Behind the rear screen of an outdoor robot, a panel must carry the screen, close the body's back and let warm air out.

Positions are in the panel's plane, which leans 14 degrees: x from the centre line, v up the slope from the body's foot.
- Screen: 4.2 kg, 340 x 438 mm, centred at v = 228. Four M4 threads in a 100 x 100 mm square; leads leave at the centre.
- The screen's mounting boss, 170 x 220 mm, holds its case 12 mm off the panel.
- The frame behind has M4 threads at x = ±150, v = 80 and x = ±119, v = 380.
- Side covers limit the half width to 168.6 mm at v = 3 and 126.5 mm at v = 416.
- Two 60 mm fans blow air into the body.
- Rain and sun; 100 a year. The electric units in the body are each sealed, and the body drains at its foot.

A flat piece with many openings and no threads of its own is quickest laser-cut. I use 2 mm 5052 aluminium, which resists weather, and powder-coat it all over. Every screw hole is a 4.5 mm clearance hole, so nothing needs masking.

The outline follows the side covers 1 mm inside them: 335 mm wide at the foot, 251 mm at the top and 413 mm high.

Eight slots, 90 x 6 mm, let the air out, about 43 cm² in all. They lie between v = 349 and 391, above the screen's boss, which ends at 338. The screen's case covers them at a distance of 12 mm, so air escapes round it while rain doesn't fall straight in. Water that runs down the panel behind the screen can still enter the slots; the units inside are sealed against it, and it drains at the body's foot.

A 32 mm hole at v = 228 passes the screen's leads with their plugs. At 3 g the screen loads each of its four screws with 31 N.

CAD program (CadQuery, mm):

```python
"""Back plate."""

import math
import cadquery as cq

WALL = 3  # of every vacuum-formed cover
BODY_Z = 648
BODY_X = 185
SIDE_LEAN, REAR_LEAN = 6, 14
SIDE_DEPTH = 16
HOLLOW_DEPTH = 7
DISPLAY_AT = 228
SHEET_T = 2
FRAME_DEPTH = HOLLOW_DEPTH + WALL
FLANGE_SCREW = 17
BACK_FACE, VESA = -3, 100
OUTLET_L, OUTLET_W, OUTLET_VS = 90, 6, (352, 364, 376, 388)  # the fans' air leaves behind the display


def sin(degrees):
    return math.sin(math.radians(degrees))


def cos(degrees):
    return math.cos(math.radians(degrees))


def tan(degrees):
    return math.tan(math.radians(degrees))


BOTH = (1, -1)
CORNERS = ((1, -1), (-1, -1), (1, 1), (-1, 1))  # the signs of x and y


def mirrored(half):
    """A whole row of corners from its half at x > 0."""
    return [*half, *((-x, y) for x, y in half[::-1])]


def flank_x(z, depth=0):
    return BODY_X - (z - BODY_Z) * tan(SIDE_LEAN) - depth / cos(SIDE_LEAN)


def on_flange(side, along, out):
    """A screw place on the rear flange of a frame side."""
    z = BODY_Z + along * cos(REAR_LEAN) + out * sin(REAR_LEAN)
    return (side * flank_x(z, FRAME_DEPTH + FLANGE_SCREW), along)


BACK_SCREWS = [on_flange(i, v, BACK_FACE) for i in BOTH for v in (80, 380)]
DISPLAY_SCREWS = [(i * VESA / 2, DISPLAY_AT + j * VESA / 2) for i, j in CORNERS]

edge = [(flank_x(BODY_Z + v * cos(REAR_LEAN), SIDE_DEPTH + 1), v) for v in (3, 416)]
slots = [(i * (OUTLET_L / 2 + 5), v) for i in BOTH for v in OUTLET_VS]

result = (
    cq.Workplane("XY")
    .polyline(mirrored(edge))
    .close()
    .extrude(SHEET_T)
    .edges("|Z")
    .fillet(3)
    .pushPoints(slots)
    .slot2D(OUTLET_L, OUTLET_W)
    .cutThruAll()
    .pushPoints(BACK_SCREWS + DISPLAY_SCREWS)
    .circle(4.5 / 2)
    .cutThruAll()
    .pushPoints([(0, DISPLAY_AT)])
    .circle(32 / 2)
    .cutThruAll()
)
```
